- Holds a contactless charging receiver upright inside a vehicle's side wall and carries its heat, allow 1 W, down to the steel floor plate.
- Datum: on the floor plate, below the receiver's centre, in the plane of its back face. x rearward, y inward, z up.
- Receiver: 40 x 40 x 4 mm, centre at z 55, facing outward, with a flat back and no screw holes.
- Shell wall: 5 mm outward of the datum plane.
- Floor plate: M3 threads at x 7.55 and 14.05, y 8.
- A pillar, 9 mm across, stands at x -2.7, y 7.
- Screws are driven from above.
- 150 a year.

Heat decides the material. The path from the head's lower edge to the floor is 35 mm long and 13 x 1.5 mm in section. In aluminium that costs about 13 K per watt; in stainless it would be over 100 K.

The pillar comes within 2.5 mm of the receiver's back, so the plate is 1.5 mm sheet and clears it by 1 mm. Alloy 5052 bends without cracking at an inside radius of one thickness. One laser-cut blank and one bend make the whole part.

The head is 40 mm square, like the receiver, which is bonded flat on it. The stem cannot stand centrally, because the foot would run into the pillar. It is set 10.8 mm rearward, which leaves 2.5 mm beside the pillar. The foot is 12 mm long, with two 3.4 mm holes.

CAD program (CadQuery, mm):

```python
"""Coil plate. The origin is on the floor plate at the middle of the stem, 10.8 mm rearward of the brief's datum; the axes point the same ways."""

import cadquery as cq

PANEL_X = -37.3
PANEL_Z = 67
M3_CLEAR = 3.4
SHEET = 1.5
CORNER_R = 2
WHEEL_R = 20
AXLE_SEAT = 8
BASE_TOP = WHEEL_R - AXLE_SEAT
COIL_W = 40
COIL_STAND = (-26.5, -45.5)
STEM_W = 13
FOOT_L = 12
FOOT_HOLES = [(i * 3.25, 8) for i in (-1, 1)]


def stand(thickness, head, x, z):
    """A square plate with its middle at x from the stem's middle and z above the ground, on a stem whose foot is screwed to the floor plate, whose top is BASE_TOP above the ground."""
    stem = (
        cq.Workplane("YZ")
        .polyline([(0, 0), (FOOT_L, 0), (FOOT_L, thickness), (thickness, thickness), (thickness, z - BASE_TOP), (0, z - BASE_TOP)])
        .close()
        .extrude(STEM_W / 2, both=True)
        .edges(cq.selectors.NearestToPointSelector((0, thickness, thickness)))
        .fillet(thickness)
        .edges("|X and <Y and <Z")
        .fillet(2 * thickness)
    )
    plate = (
        cq.Workplane("XZ")
        .center(x, z - BASE_TOP)
        .rect(head, head)
        .extrude(-thickness)
        .edges("|Y")
        .fillet(CORNER_R)
    )
    holes = cq.Workplane("XY").pushPoints(FOOT_HOLES).circle(M3_CLEAR / 2).extrude(thickness)
    return stem.union(plate).cut(holes)


COIL_PLATE = (SHEET, COIL_W, PANEL_X - COIL_STAND[0], PANEL_Z)

result = stand(*COIL_PLATE)
```
